- Holds a ball bearing's outer ring forward on its shoulder, and so fixes a belt-driven spindle endwise. Datum: the bearing's rear face.
- Bearing: 47 mm outside. Its seal and inner ring, everything within 40 mm diameter, must stay free.
- Housing: M52 × 1.5 thread, running from its rear face, 9 mm behind the datum, to 2 mm behind. A 52.5 mm relief follows, to 1 mm ahead of the datum.
- A 30 mm sleeve turns through the middle at 300 rpm. It carries a 36 mm rim that starts 9.5 mm behind the datum.
- Load: 739 N rearward.
- The fitter's pin spanner has 3 mm pins at 43 mm centres.
- Occasional splashes; 500 a year.

A plain threaded ring does this, turned from 6061 and anodised. At 8 mm long it ends 1 mm inside the housing and 1.5 mm short of the turning rim. About 5 mm of full thread is engaged, which is ample for 739 N. Medium threadlocker keeps the ring from working loose: one turn back would bring it against the rim.

The 32 mm bore leaves 1 mm all round the sleeve. On the bearing side I open it to 41 mm for a depth of 0.6 mm, so the ring presses only on the outer ring and misses the seal.

Two 3.2 mm holes, 5 mm deep, take the spanner from behind. They stop 3 mm short of the clamping face, which stays whole. Both ends of the thread have a 1 mm chamfer, so that the fine thread starts easily.

The part in build123d (millimetres):

```python
"""Bearing ring. It screws into the housing and clamps the bearing's outer ring on its shoulder.

z runs forward from the ring's rear face; the datum, the bearing's rear face, is at z = 8.
"""

from build123d import *

EDGE = 0.5  # broken edges and lead-ins
SPANNER_PITCH, SPANNER_HOLE_D, SPANNER_HOLE_L = 43, 3.2, 5  # for a pin spanner
HOUSING_BORE = 41
BEARING_RING_THREAD = 52
BEARING_RING_L = 8
BEARING_RING_BORE = 32
BEARING_RING_RECESS = 0.6


def broken(corners):
    """An outline of (diameter, z) corners, in which a third number chamfers that corner."""
    points = []
    for k, (d, z, *size) in enumerate(corners):
        if not size:
            points.append((d, z))
            continue
        for other in (corners[k - 1], corners[k + 1]):
            way = Vector((other[0] - d) / 2, other[1] - z).normalized() * size[0]
            points.append((d + 2 * way.X, z + way.Y))
    return points


def half_section(outside, inside=None):
    """Half the section of a turned piece. Both outlines are (diameter, z) corners from the rear face to the front face."""
    inside = inside or [(0, outside[0][1]), (0, outside[-1][1])]
    corners = [*outside, *inside[::-1]]
    points = broken([corners[-1][:2], *corners, corners[0][:2]])[1:-1]
    with BuildSketch(Plane.XZ) as section:
        Polygon(*[(d / 2, z) for d, z in points], align=None)
    return section.sketch


BEARING_RING = ([(BEARING_RING_THREAD, 0, 1), (BEARING_RING_THREAD, BEARING_RING_L, 1)],
                [(BEARING_RING_BORE, 0, EDGE), (BEARING_RING_BORE, BEARING_RING_L - BEARING_RING_RECESS), (HOUSING_BORE, BEARING_RING_L - BEARING_RING_RECESS), (HOUSING_BORE, BEARING_RING_L)])

with BuildPart() as ring:
    revolve(half_section(*BEARING_RING), Axis.Z)
    with Locations(Rot(180, 0, 0)):
        with PolarLocations(SPANNER_PITCH / 2, 2):
            Hole(SPANNER_HOLE_D / 2, SPANNER_HOLE_L)

result = ring.part
```
